Twelve steel balls of 14.288 mm pull a robot's tool plate tight by pressing outward under this ring, with 31 kN in all along the axis and up to 5 kN on one ball in a crash stop. Measured from the plane where the ring seats on the master's steel flange, the ball centres lie 13.7 mm deep, every 30° from 15°, and move out to 50.9 mm from the axis from inside a collar 106.5 mm across. The ring sits in an aluminium recess 147 mm wide and 20 mm deep, must stand 0.2 mm proud of it, and is held from behind by twelve M6 screws at radius 66.7 mm, in line with the balls, and turned to place by a 4 mm dowel at radius 68 mm, 7.5°; 400 are needed a year, for greasy, dusty halls.

Point contact under the balls decides the material: 100Cr6, hardened right through to 58 HRC so that no soft core yields beneath the track. It is turned, drilled and tapped while soft, then hardened and ground. Hard chrome keeps rust off everything but the track, fits and threads.

The bore of 107 mm clears the collar by 0.25 mm all round, and a 2 mm chamfer leads the collar in. The track is hollow, with a 14 mm radius, about twice the ball's, which spreads the contact more than a flat cone would. The ball meets it at 28.5° from the face, so a push outward becomes a larger pull along the axis.

Behind the track the bore opens to 118.6 mm, 1.2 mm clear of the balls. The wall left outside it is 14.2 mm thick and takes the M6 threads. The ring is 20.2 mm thick, held to ±0.02 mm, which makes it stand proud of its recess.

The model, in CadQuery:

```python
"""Race."""

from math import cos, radians, sin, tan
import cadquery as cq

M6 = (6, 1, 5)
DRILL_POINT = 140
EDGE, LEAD = 0.3, 0.5  # broken edge, lead-in chamfer
SEAT_D, SEAT_PLAY = 147, 0.06  # recess for the coupling and for the race
CLOCK_R = 68
CLOCK_A = 172.5
CLOCK_HOLE_D = 4.3
CLOCK_HOLE_DEPTH = 5
FLANGE_LEAD = 0.8
COLLAR_BORE = 88.2
FLOOR_ROOT = 1
MILLED_ROOT = 0.5
BALL_D, BALL_Z, BALL_ANGLES = 14.288, 13.7, range(15, 360, 30)
BALL_BORE = 14.4
RACE_SEAT_DEPTH, RACE_BORE, RACE_RELIEF_D = 20, 107, 118.6
RACE_MOUTH, RACE_ROUND = 2, 1.2
RACE_PROUD = 0.2  # the race alone seats on the coupling's flange, and the two bodies stay so far apart
TRACK_R, TRACK_FROM, TRACK_TO, CONTACT_A = 14, 28, 50, 28.5  # the race's hollow track, and its slope from the face where a ball meets it
RACE_SCREW_R = 66.7
CAM_Z = 11.5
CAM_NOSE_D = 76.6
CAM_PLAY = 0.1
CAM_NOSE_L = 1
CAM_TAPERS = [  # from the nose back: angle to the axis, diameter at which it ends, radius there
    (45, 83.4, 1),  # brings the free balls out to the race
    (24, 87.7, 3),  # lifts the tool plate across the gap, and ends in the crest
    (20, 85.2, 4),  # falls back into the valley that traps the balls if the air fails
    (24, 87.55, 2)]  # closes the faces again
LOCK_TAPER, TOUCH_TRAVEL = 3.5, 17.2  # the self-locking wedge, and the stroke at which it brings the balls to bear
BALL_R = BALL_D / 2
RACE_T = RACE_SEAT_DEPTH + RACE_PROUD
CAM_D = COLLAR_BORE - CAM_PLAY


def cam_track():
    """Corners of the cam's working face, from the skirt to the nose."""
    corners = [(CAM_NOSE_D / 2, -CAM_NOSE_L, MILLED_ROOT), (CAM_NOSE_D / 2, 0)]
    for angle, d, *rounding in [*CAM_TAPERS, (LOCK_TAPER, CAM_D)]:
        r, z = corners[0][:2]
        corners = [(d / 2, z - abs(d / 2 - r) / tan(radians(angle)), *rounding), *corners]
    return corners


def ball_on(corner, angle, travel):
    """How far from the axis a ball stands on the cam's taper through that corner, at that stroke."""
    return corner[0] + BALL_R / cos(radians(angle)) + (CAM_Z + travel + corner[1] - BALL_Z) * tan(radians(angle))


CAM_TRACK = cam_track()
BALL_LOCKED = ball_on(CAM_TRACK[0], LOCK_TAPER, TOUCH_TRAVEL)


def polar(radius, angle):
    return radius * cos(radians(angle)), radius * sin(radians(angle))


def section(profile):
    """Half section of a round piece: its corners as (radius, z), with a third number where a corner is rounded."""
    points = [corner[:2] for corner in profile]
    sketch = cq.Sketch().polygon([*points, points[0]])
    for corner in profile:
        if len(corner) > 2:
            nearest = cq.selectors.NearestToPointSelector((corner[0], corner[1], 0))
            sketch = sketch.reset().vertices(nearest).fillet(corner[2])
    return sketch.reset()


RING_R = (SEAT_D - SEAT_PLAY) / 2  # rim of the flange and of the race


def on_track(radius, slope):
    """The point at that radius of the line that touches the race's hollow track with that slope. A loaded ball lies against the far side of its bore."""
    r = BALL_LOCKED - (TRACK_R - BALL_R) * sin(radians(CONTACT_A))
    depth = BALL_Z + (BALL_BORE - BALL_D) / 2 + (TRACK_R - BALL_R) * cos(radians(CONTACT_A))
    return radius, -depth - ((radius - r) * sin(radians(slope)) - TRACK_R) / cos(radians(slope))


TRACK_KNEE = (on_track(0, TRACK_TO)[1] - on_track(0, TRACK_FROM)[1]) / (tan(radians(TRACK_TO)) - tan(radians(TRACK_FROM)))
RACE_TRACK = [(RACE_BORE / 2, -RACE_MOUTH), (*on_track(RACE_BORE / 2, TRACK_FROM), RACE_ROUND), (*on_track(TRACK_KNEE, TRACK_FROM), TRACK_R),
              (*on_track(RACE_RELIEF_D / 2, TRACK_TO), FLOOR_ROOT)]
RACE_PROFILE = [
    (RING_R - FLANGE_LEAD, -RACE_T), (RING_R, FLANGE_LEAD - RACE_T), (RING_R, -EDGE), (RING_R - EDGE, 0), (RACE_BORE / 2 + RACE_MOUTH, 0),
    *RACE_TRACK, (RACE_RELIEF_D / 2, EDGE - RACE_T), (RACE_RELIEF_D / 2 + EDGE, -RACE_T)]

race = (
    cq.Workplane("XZ")
    .placeSketch(section(RACE_PROFILE))
    .revolve(360, (0, 0, 0), (0, 1, 0))
    .copyWorkplane(cq.Workplane("XY"))
    .pushPoints([polar(RACE_SCREW_R, a) for a in BALL_ANGLES])
    .cskHole(M6[0], M6[0] + 2 * LEAD, 90)
)

clock_hole = (
    cq.Workplane("XZ", origin=(*polar(CLOCK_R, 180 - CLOCK_A), -RACE_T))
    .polyline([
        (0, 0),
        (CLOCK_HOLE_D / 2 + EDGE, 0),
        (CLOCK_HOLE_D / 2, EDGE),
        (CLOCK_HOLE_D / 2, CLOCK_HOLE_DEPTH),
        (0, CLOCK_HOLE_DEPTH + CLOCK_HOLE_D / 2 / tan(radians(DRILL_POINT / 2))),
    ])
    .close()
    .revolve(360, (0, 0, 0), (0, 1, 0))
)

result = race.cut(clock_hole)
```
